- Closes a service hatch on the deck of a radio-controlled vehicle; a switch lead is plugged in through it.
- Datum: centre of the hatch, on the flat top it is cut in. x runs aft, y sideways, z square to the top.
- Hatch: 36 (x) by 35 (y), corner radius 1.8.
- The top runs from x -31 to 22 and is 48 wide. It rises aft at 8.4° to the level; the hatch's walls are upright.
- Under the hatch's two side edges, at y ±17.3, the wall ends in a ledge 9 mm below the top, from x -7.2 to 4.5.
- A window 30 wide and 7 deep opens aft from the hatch, wide enough for a screwdriver.
- Must stay on through knocks and courier drops, yet come off for service with a screwdriver only.
- Carries a 12 x 30 label. Splashes and grit from above.
- 100,000 a year.

A lid that only service staff open can snap on, which saves screws. It is moulded in ABS, with two slides forming the barbs.

The plate is 2 mm thick and covers the top right to its edges, so splashes run off outside the hatch. Four short tapered pegs stand in the hatch's corners and locate it.

Two tabs, 8 mm wide and 1.3 thick, reach down to the ledges. Each barb overlaps its ledge by about 0.5 mm. Bending the tab that far strains it by 1.5 x 1.3 x 0.5 / 9² = 1.2%, which ABS stands. The barbs' upper faces are flat, so a pull on the lid can't release them; a screwdriver through the window pushes them back. Their sloped noses let the lid press home by hand. A 0.4 mm recess protects the label's edges. Its sides slope by 20°, so a mouth of 12 x 30 would leave only 11.7 x 29.7 at the floor, and the label's edges would ride up the sides. The recess is therefore 13 x 31 at its mouth, which leaves 0.35 mm all round the label at the floor.

CAD program (FreeCAD, mm):

```python
"""Block lid."""

import math
import FreeCAD as App
import Part
from FreeCAD import Vector


def tan(angle):
    return math.tan(math.radians(angle))


WALL = 2
DRAFT = 1
FINE_DRAFT = 0.6  # the tabs
LEAD_IN = 0.4
RIM_SLOPE = 8.4
DECK_GAP = 0.3
BLOCK_X = (-173, -119)
BLOCK_HALF_W = 25
BLOCK_R = 3.5
LABEL_X, LABEL, LABEL_DEPTH = -146, (12, 30), 0.4
LABEL_PLAY = 0.5  # all round, at the recess's mouth; its sloping sides leave 0.35 at the floor
HATCH_X, HATCH, HATCH_R = -142, (36, 35), 1.8  # under the block's lid, over the switch's socket
LID_TAB_W, LID_TAB_T, LID_TAB_L, LID_BARB, LID_NOSE = 8, 1.3, 9, 0.5, 3
END_PLAY = 0.1


def peg(x, y, d, root, tip, draft=DRAFT):
    """A round boss along z, d across at its root and drafted toward its tip."""
    length = abs(tip - root)
    return Part.makeCone(d / 2, d / 2 - length * tan(draft), length, Vector(x, y, root), Vector(0, 0, tip - root))


def outline(xs, ys, z, radius=0):
    """A rectangle between two x and two y at the height z, its corners rounded by the radius."""
    (x0, x1), (y0, y1) = xs, ys
    if not radius:
        corners = [(x0, y0), (x1, y0), (x1, y1), (x0, y1), (x0, y0)]
        return Part.makePolygon([Vector(x, y, z) for x, y in corners])
    centres = [
        (x1 - radius, y1 - radius),
        (x0 + radius, y1 - radius),
        (x0 + radius, y0 + radius),
        (x1 - radius, y0 + radius),
    ]
    arcs = []
    for i, (x, y) in enumerate(centres):
        angles = [math.radians(90 * i + a) for a in (0, 45, 90)]
        arcs.append([Vector(x + radius * math.cos(a), y + radius * math.sin(a), z) for a in angles])
    edges = []
    for i, points in enumerate(arcs):
        edges.append(Part.Arc(*points).toShape())
        edges.append(Part.LineSegment(points[2], arcs[(i + 1) % 4][0]).toShape())
    return Part.Wire(edges)


def pad(xs, ys, root, tip, radius=0, draft=DRAFT):
    """A block between two x and two y at its root, drafted toward its tip along z."""
    inset = abs(tip - root) * tan(draft)
    tip_xs = (xs[0] + inset, xs[1] - inset)
    tip_ys = (ys[0] + inset, ys[1] - inset)
    tip_radius = radius - inset if radius else 0
    return Part.makeLoft([outline(xs, ys, root, radius), outline(tip_xs, tip_ys, tip, tip_radius)], True, True)


def span(middle, width):
    return middle - width / 2, middle + width / 2


def make_block_lid():
    """z = 0 is its underside, over the middle of the hatch."""
    ends = [(x - HATCH_X) / math.cos(math.radians(RIM_SLOPE)) for x in (BLOCK_X[0], BLOCK_X[1] - 1)]
    face, lean = HATCH[1] / 2 - 0.3, LID_TAB_L * tan(FINE_DRAFT)
    crest, ledge, tip = face + LID_BARB + 0.1, -LID_TAB_L - END_PLAY, -LID_TAB_L - LID_NOSE

    barb = [(face - lean, ledge), (crest, ledge), (crest, ledge - LEAD_IN), (face - LID_TAB_T / 2, tip)]
    profile = [(face - LID_TAB_T, 0), (face, 0), *barb, (face - LID_TAB_T + 1.5 * lean, tip)]
    points = [Vector(-LID_TAB_W, y, z) for y, z in profile]
    tab = Part.Face(Part.makePolygon(points + points[:1])).extrude(Vector(2 * LID_TAB_W, 0, 0))
    tab = tab.common(pad(span(0, LID_TAB_W), span(0, 2 * HATCH[1]), 0, tip))
    tabs = [tab, tab.mirror(Vector(0, 0, 0), Vector(0, 1, 0))]

    lid = pad(ends, span(0, 2 * BLOCK_HALF_W - 1.6), 0, WALL, BLOCK_R - 0.8, 2)
    lid = lid.makeFillet(1.5, [e for e in lid.Edges if e.CenterOfMass.z > WALL - 0.01])
    lid = lid.cut(pad(span(LABEL_X - HATCH_X, LABEL[0] + 2 * LABEL_PLAY), span(0, LABEL[1] + 2 * LABEL_PLAY), WALL, WALL - LABEL_DEPTH, 1, 20))  # recess for a label
    pegs = [
        peg(x, y, 2 * (HATCH_R - DECK_GAP), 0, -WALL, 10)  # they stand in the hatch's corners
        for x in span(0, HATCH[0] - 2 * HATCH_R)
        for y in span(0, HATCH[1] - 2 * HATCH_R)
    ]
    return lid.multiFuse(pegs + tabs).removeSplitter()


result = make_block_lid()
Part.show(result)
```
